A 20 kg satellite dish stands in the middle of an aircraft's pod, and needs a deck that bridges the pod from wall to wall.

Measured from the dish's axis:
- The dish's round foot is 270 mm across and bolts down with four M8 on a 160 mm square, the screws coming from below.
- A level sill runs along each wall. Its flat top reaches from 505 to 540 mm out, where it turns up, with M4 threads 520 mm out and 130 mm fore and aft of the axis.
- The pod's skin is 550 mm from the centreline.
- A bolted 30 mm tube runs fore and aft over the deck on each side, 425 mm out, and climbs toward the tail. At 170 mm ahead of the axis its underside is 68 mm above the sills' flat top.

Ultimate load is 20 kg × 3.8 g × 1.5, or 1.1 kN downward. The deck comes out with the dish for service, once the two tubes are unbolted. Twelve are made a year.

This is a beam 1,040 mm long between its screws, loaded near the middle. Each end carries 0.56 kN, so the moment at the dish's bolts is 0.56 × 440 = 246 N·m.

A flat 3 mm sheet 340 mm wide would see about 480 MPa and fold. Bending up both long edges to 50 mm brings that down to about 56 MPa, so a channel of 3 mm 5052-H32 is enough. This alloy bends well, and laser and press brake need no special tool.

The flanges point up, one each side of the dish's foot, with 32 mm to spare. The front one passes 18 mm under the tubes. The underside stays flat on the sills, and the M8 screws can be reached from below.

The deck is 1,070 mm long, so it laps each sill by 30 mm. Two 220 mm holes, 360 mm from the middle where the moment is small, take out 0.6 kg.

The model, in CadQuery:

```python
"""Antenna deck."""

import cadquery as cq

DECK_L = 340
DECK_T = 3
DECK_HALF = 535
DISH_BOLT = 80
DECK_SCREWS = [(x, y) for x in (15 - DECK_HALF, DECK_HALF - 15) for y in (-130, 130)]


def square(half):
    return [(x, y) for x in (-half, half) for y in (-half, half)]


def trough(width, bottom, radius):
    """A bar along x from bottom up to the deck's rim, its lower edges rounded."""
    return (
        cq.Workplane("XY", origin=(0, 0, bottom))
        .box(2 * DECK_HALF, width, 50 - bottom, centered=(True, True, False))
        .edges("|X and <Z")
        .fillet(radius)
    )


deck = (
    trough(DECK_L, 0, 4 + DECK_T)
    .cut(trough(DECK_L - 2 * DECK_T, DECK_T, 4))
    .copyWorkplane(cq.Workplane("XY", origin=(0, 0, DECK_T)))
    .pushPoints(square(DISH_BOLT))
    .hole(9)
    .pushPoints(DECK_SCREWS)
    .hole(4.5)
    .pushPoints([(s * 360, 0) for s in (1, -1)])
    .hole(220)
)

result = deck
```
